- Closes the rear tip of a drone's foam tail cone, where two glued halves meet. It protects the soft end and the seam from knocks in handling.
- The end face is flat and vertical, an oval 18 mm wide and 23 mm high, with the seam down its middle.
- It carries no flight load.
- Nothing stands behind it, so its depth is free within reason, but weight at the tail costs balance.
- Strong sun, up to 45 °C. 1,000 a year, at the lowest price.

With a flat seat and no load, a flat piece is enough. I cut it from 1.5 mm ABS sheet on a steel-rule die; an injection mould would buy nothing here.

It measures 17 x 22 mm, half a millimetre inside the oval at each side, top and bottom. The 8 mm corners follow the oval closely but stand about 0.25 mm past it between the axes, which is acceptable on a glued cover.

It is glued across the seam and so ties the two halves at their tip. ABS weathers faster than ASA, but this piece carries nothing.

CAD program (CadQuery, mm):

```python
"""Tail cap."""

import cadquery as cq

TAIL_CAP = (17, 22, 1.5)

cap = (
    cq.Workplane("XY")
    .box(*TAIL_CAP, centered=(True, True, False))
    .edges("|Z")
    .fillet(8)
)

result = cap
```
